This is the foot of the warning beacon on a model loader's cab roof. It carries a lamp board and a clear lens.

Take the beacon's centre on the roof as datum. The roof is flat for 11.8 mm ahead of it and 10.4 mm behind, then slopes away. It has two 1.8 mm holes on the fore-and-aft line, 7.5 mm either side of centre, and a 3.5 mm hole in the centre for two thin wires. M1.6 screws come up through the outer holes, pass the board and bite into posts in the lens.

The lens is 25.5 mm long and 14 mm wide, with its corners cut off by 4 x 3 mm, and its rim must be supported all round, 2 mm above the roof. The board lies inside that rim. It gets to about 65 °C. Outdoor use; 300 a year.

The lens is longer than the flat of the roof, so a plate lying straight on the roof would hang over the bends. I stand it on two round feet instead, 4.6 mm across and 15 mm apart, which land wholly on the flat. The screws run through the feet in 1.8 mm holes, so tightening them squeezes solid material and doesn't bend the plate.

The plate follows the lens's outline, 25.5 x 14 mm with cut corners, and supports its whole rim. It is 1.4 mm thick and its top is 2 mm above the roof, which leaves a 0.6 mm gap below. A 5 mm hole in the middle gives the wires room to spread to their pads.

Black PA12, sintered: it stands 65 °C, and a mould wouldn't pay for 300 small pieces a year.

The part in CadQuery (millimetres):

```python
"""Beacon base."""

import cadquery as cq

CLEAR = {1.6: 1.8, 2: 2.4, 2.5: 2.9}
BEACON = (25.5, 14)
BEACON_FEET = 15
BEACON_BASE = 2


def beacon_outline(inset):
    x, y = BEACON[0] / 2 - inset, BEACON[1] / 2 - inset
    return [
        (x, y - 3), (x - 4, y), (4 - x, y), (-x, y - 3),
        (-x, 3 - y), (4 - x, -y), (x - 4, -y), (x, 3 - y),
    ]


plate = (
    cq.Workplane("XY")
    .workplane(offset=BEACON_BASE)
    .polyline(beacon_outline(0))
    .close()
    .extrude(-1.4)
    .edges("|Z")
    .fillet(1)
)

feet = cq.Workplane("XY").rarray(BEACON_FEET, 1, 2, 1).circle(2.3).extrude(BEACON_BASE)

result = (
    plate.union(feet)
    .faces(">Z")
    .workplane(origin=(0, 0, 0))
    .rarray(BEACON_FEET, 1, 2, 1)
    .hole(CLEAR[1.6])
    .faces(">Z")
    .workplane(origin=(0, 0, 0))
    .hole(2 * 2.5)
)
```
